We need the visible top face of a round floor robot, 100,000 a year, lying on a flat deck and wiped, touched and looked at every day. Measured from the robot's centre, a 75 mm round turret collar rises through it 25 mm ahead, and two round keys, 16 and 21 mm across, rise 100 and 123 mm ahead; the keys stand 2.3 mm above the deck and travel 0.3 mm, and a laser looks out from 4 mm above the deck, which nothing may cover. In front the deck ends at a radius of about 151 mm, and a bumper lip whose inner edge rests at radius 155.5 mm, 1.7 mm below the deck's face and rising to 0.2 mm below it at radius 161 mm, must be able to slide 4 mm rearward under the part.

The face must keep its gloss under daily wiping, so I mould it in acrylic, which is harder than the usual housing plastics and takes its shine straight from a polished mould. The feed point goes on the hidden side, and glue holds the disc to the deck.

It is 2 mm thick. The keys therefore stand 0.3 mm proud and go flush when pressed, and the laser's view stays clear by 2 mm.

The diameter is 310 mm. At rest the bumper's lip sits 0.5 mm outside the edge; pushed in, it goes 3.5 mm under it, with about 0.7 mm of air above its slope. The overhang hides the slot in which the lip moves.

The collar's hole is 75.4 mm and the keys' holes are 16.6 and 21.6 mm, which leaves 0.2 and 0.3 mm all round. A 0.6 mm chamfer takes the sharpness off the rim.

The part in FreeCAD (millimetres):

```python
"""Top disc. x points forward from the robot's centre and z upward from the floor, so the deck's face is at z = 73.5."""

import FreeCAD as App
import Part
from FreeCAD import Vector

DECK = 73.5
DISC_TOP = 75.5
DISC_R = 155
BUTTONS = {"power": ((123, 0), 21), "home": ((100, 0), 16)}
LIDAR = (25, 0)
COLLAR_R = 37.5


def disc(at, d):
    return Part.makeCylinder(d / 2, DISC_TOP - DECK, Vector(*at, DECK))


part = disc((0, 0), 2 * DISC_R)
rim = [e for e in part.Edges if abs(e.CenterOfMass.z - DISC_TOP) < 0.01]
part = part.makeChamfer(0.6, rim)
part = part.cut([disc(LIDAR, 2 * COLLAR_R + 0.4), *[disc(at, d + 0.6) for at, d in BUTTONS.values()]])

result = part
Part.show(result)
```
